We need the top cover of a small ROV. It shields the buoyancy foam and holds two loose blocks down, which push up with 6 N together. Take the top plate's upper face as z = 0, its centre as origin, x aft.

- Four posts, 15.9 mm across and 33.5 high, stand at x ±115 and ±190, y 0, tapped M5.
- Four foam blocks, 44 mm high, lie one in each quarter, within x 66 to 236 and y 69 to 168. They taper outward: the corners of their plan, all rounded, are (66, 69), (236, 69), (222, 146), (190, 168) and (86, 168). Their screw heads at (±146, ±126) reach z 49.
- The two loose blocks lie on the centre line, at x -10.8 to 62.8 and x 97.5 to 207.5, up to 50 mm to each side. Their tops are at z 33.5, level with the posts.
- A tether post, 16 mm fore and aft and about 43 across at z 34, comes up at x 80, y 0.
- Thruster ducts at (0, ±126), 101 mm in x and 87 in y, must lift straight out with the cover on.

Stay within the plate, 525 x 406 mm. The space floods, and trapped air would upset the trim. Sun, salt, knocks. Forty a year.

Forty large, thin covers a year suit vacuum forming over one raised tool. ASA keeps its colour and toughness in the sun. Sheet of 3.5 mm draws down to about 2.5 mm.

The valley along the centre line lies flat on the posts, with its outside at 36 mm, and takes four M5 screws. On each side the shell rises to a ridge about 63 mm high, which clears the foam and its screw heads. Deep notches amidships leave the ducts open from above and divide the cover into four lobes. The skirt leans in by 9° so the part leaves its tool, and an 8 mm radius at its top spares the sheet a sharp corner.

A 4 mm hole near the top of each lobe lets air out, and the rim stops 0.3 mm above the plate. The tether post gets a 20 x 52 mm slot, which leaves 2 mm fore and aft.

The model, in CadQuery:

```python
"""Float."""

import math
import cadquery as cq

SIDES = (-1, 1)  # port, starboard; or bow, stern
CORNERS = [(end, side) for end in SIDES for side in SIDES]
CLEAR = {2: 2.4, 2.5: 2.9, 3: 3.4, 4: 4.5, 5: 5.5}  # clearance holes
KEEL_H = 40
ANCHOR_X = 80
COVER_PLAN = [(226, 34, 70), (255, 76, 34), (230, 188, 76), (76, 201, 26), (46, 74, 48)]
POST_H = 33.5
FLOAT_T = 2.5
FLOAT_VALLEY = POST_H + FLOAT_T
RIM_GAP = 0.3  # between a cover's rim and its plate
FLOAT_CROWN = [(34, FLOAT_VALLEY, 80), (128, 73, 88), (204, 27, 0)]  # half section as (y, height, radius)
FLOAT_DRAFT, FLOAT_EDGE = 9, 8
POST_X = 152.5
POST_PITCH = 75
POSTS = [(end * POST_X + way * POST_PITCH / 2, 0) for end, way in CORNERS]
VENTS, VENT_D = [(end * 160, side * 124) for end, side in CORNERS], 4  # air leaves the float's ridges
ANCHOR_SLOT = (20, 52, 6)  # in the float


def rounded(corners, plane="XY"):
    """A closed outline through (x, y, corner radius)."""
    outline = cq.Workplane(plane)
    points = [cq.Vector(x, y) for x, y, _ in corners]
    for i, (_, _, r) in enumerate(corners):
        corner = points[i]
        back = (points[i - 1] - corner).normalized()
        ahead = (points[(i + 1) % len(points)] - corner).normalized()
        half = back.getAngle(ahead) / 2
        start = corner + back * (r / math.tan(half))
        outline = outline.lineTo(start.x, start.y) if i else outline.moveTo(start.x, start.y)
        if r:
            middle = corner + (back + ahead).normalized() * (r / math.sin(half) - r)
            end = corner + ahead * (r / math.tan(half))
            outline = outline.threePointArc((middle.x, middle.y), (end.x, end.y))
    return outline.close()


def four_ways(quarter):
    half = quarter + [(-x, y, r) for x, y, r in quarter[::-1]]
    return half + [(x, -y, r) for x, y, r in half[::-1]]


def crown_section(crown, foot):
    half = [(crown[-1][0], foot, 0), *crown[::-1]]
    return rounded(half + [(-y, z, r) for y, z, r in half[::-1]], "YZ")


# Four lobes under two ridges; the skirt ends short of the plate's face, z = 0
body = (
    rounded(four_ways(COVER_PLAN))
    .extrude(2 * KEEL_H, taper=FLOAT_DRAFT)
    .intersect(crown_section(FLOAT_CROWN, RIM_GAP).extrude(300, both=True))
)

# The edges between the cover's skirt and its crown
body = (
    body.faces()
    .filter(lambda f: f.BoundingBox().zmin < RIM_GAP + 1)
    .edges()
    .filter(lambda e: e.BoundingBox().zmin > RIM_GAP + 1)
    .fillet(FLOAT_EDGE)
)

cover = body.faces("<Z").shell(-FLOAT_T)

posts = cq.Workplane("XY").pushPoints(POSTS).circle(CLEAR[5] / 2).extrude(2 * KEEL_H)
vents = cq.Workplane("XY").pushPoints(VENTS).circle(VENT_D / 2).extrude(2 * KEEL_H)
slot_w, slot_l, slot_r = ANCHOR_SLOT
anchor_slot = (
    cq.Workplane("XY")
    .center(ANCHOR_X, 0)
    .rect(slot_w, slot_l)
    .extrude(2 * KEEL_H)
    .edges("|Z")
    .fillet(slot_r)
)

result = cover.cut(posts).cut(vents).cut(anchor_slot)
```
